- Covers the gap between two arm links that turn on each other, so that no finger or dirt gets in.
- Datum: the end face of the turning housing, 124 across, at 0.
- The other link has a spigot 104 across, from -15 to -0.5, and behind it a shoulder 120 across at -15. The ring stays with this link.
- Twenty screw heads, 11.2 across, lie round the spigot at -7.5, sunk by 0.4. They must be reachable for service.
- Motion: up to 180° each way, at up to 150°/s.
- Assembly: the ring waits on the 124 mm housing while the links are joined. On one side that housing's own branch, 120 across, begins 5 from the datum.
- Indoors, wiped daily; 400 a year.

It must stretch, grip and rub lightly, so it is a closed ring moulded in EPDM.

The section is an L. A foot 3 thick sits against the shoulder. Its bore is 101.4, so the 104 spigot stretches it by 2.6% and it holds without glue or screws. Peeling it forward bares the screws. To wait on the 124 mm housing it stretches 22%, which this rubber takes. Where the branch leaves only 5 mm for the 15 mm ring, the skirt is folded outward against it. Once the foot is home, the lip still lies on the housing's edge, and a blunt plastic blade tucks it in against the face.

From the foot a skirt runs to the turning face. Outside it is moulded to widen from 120 to 123.4, in line with the links; stretched on, the foot stands about 1 mm proud. Inside it stays more than 4 mm clear of the spigot. The wall is about 3 mm, but over the last 5 mm it thins from inside to a lip 0.85 thick, so that it rubs lightly. At 150°/s the lip slides at 2.62 × 59 = 155 mm/s.

A straight lip that ends exactly at the face does not surely keep dirt out. Moulding and machining can leave it some 0.3 mm short, and the foot's stretch can carry it outward by up to 1 mm, off the housing's edge. So the lip leans inward at 45° and is moulded 0.5 too long: it bends and presses lightly, even when it comes out 0.3 short and the stretch shortens the ring by another 0.1. It meets the face at 116 to 119 across, at least 2.5 inside the edge. Outside it leaves a groove 2.5 wide, too narrow for a finger and open to the cloth. To leave the mould's core, the lip stretches 4%.

The model, in OpenSCAD:

```openscad
// Large gap ring.

$fn = 360;

RING_W = 15;  // gap ring, and the spigot under it

r = 62;
branch_r = 60;
spigot_r = 52;

// the lip is moulded too long by the squeeze, and bends on the turning face
wall = 3;
squeeze = 0.5;
bore = round(0.975 * spigot_r * 10) / 10;

chamfer = 1;

// The point at distance d from p on the way to q.
function toward(p, q, d) = p + d * (q - p) / norm(q - p);

wall_top = [r - wall - 0.7, -5];
corner = [branch_r - wall + 0.3, wall - RING_W];
floor_end = [bore, wall - RING_W];

rotate_extrude()
    polygon([
        [bore, -RING_W],
        [branch_r, -RING_W],
        // the lip, which leans inward
        [r - 0.3, -2.5],
        [r - 3.3, squeeze],
        [r - 3.9, squeeze - 0.6],
        [r - 1.4, -2.6],
        wall_top,
        toward(corner, wall_top, chamfer),
        toward(corner, floor_end, chamfer),
        floor_end
    ]);
```
